In the deeper oil tank of a dolly's power unit, three tubes hang under the manifold. Two draw oil through strainers, one for each direction of the pump; the third brings returning oil back under the surface. One design must serve all three.

Depths count down from the manifold's underside.
- Above: M10x1 threads open at 45, 10 mm deep.
- Below, on two of them: a strainer with the same thread. It takes 8 mm of tube and reaches 9 mm below the tube's end.
- Tank floor: 275.
- Flow: up to 2.45 L/min of hydraulic oil, about 28 mPa s when warm.
- The tubes must stay put when the dolly shakes.
- Always in oil or oil mist. 750 a year.

The tube should reach low, so that the pump still draws oil on a slope, but stay off the sediment. Screwed 8 mm into its thread, it starts at 37. With 218 mm of length it ends at 255, and the strainer's foot at 264, 11 mm above the floor. The bare return tube ends 20 mm above it, well under the oil.

I take standard 10 x 2 mm steel tube. The outside suits the M10x1 thread, and a 2 mm wall keeps about 1.4 mm under it. Both ends are threaded alike, so it fits any of the three places either way up.

The tube has no shoulder to tighten against, so in dry threads it could unscrew when the dolly shakes. After 8 mm it would drop out, for the floor lies 11 mm below the strainer. So each threaded joint is degreased and put together with thread locker, with 8 mm of tube in the thread, and left to cure before oil goes in. The upper threads are metal and take medium locker. The strainers are PA6, on which that cures poorly and which it may crack, so they get an oil-proof locker made for plastic threads.

Through the 6 mm bore, 2.45 L/min runs at 1.4 m/s. Warm oil then loses about 0.08 bar over the length, which the pump can draw. The loss grows with the oil's thickness, so cold starts have to be tried.

It is cut and threaded in mild steel S235, and left bare, since oil protects it and a coating could flake into the pump.

CAD program (CadQuery, mm):

```python
"""Long pickup. Its upper end lies on z = 0, 37 below the manifold's underside, and it hangs down toward -z."""

import cadquery as cq

LEFT, RIGHT = SIDES = (-1, 1)
TANK_SHELL = {LEFT: 143, RIGHT: 248}
PICKUP_D = 10  # threaded M10x1 at both ends, which go in with thread locker
PICKUP_WALL = 2
PICKUP_SHORT_BY = 30
PICKUP_LENGTH = {side: TANK_SHELL[side] - PICKUP_SHORT_BY for side in SIDES}
side = RIGHT

result = (
    cq.Workplane("XY")
    .circle(PICKUP_D / 2)
    .circle(PICKUP_D / 2 - PICKUP_WALL)
    .extrude(-PICKUP_LENGTH[side])
)
```
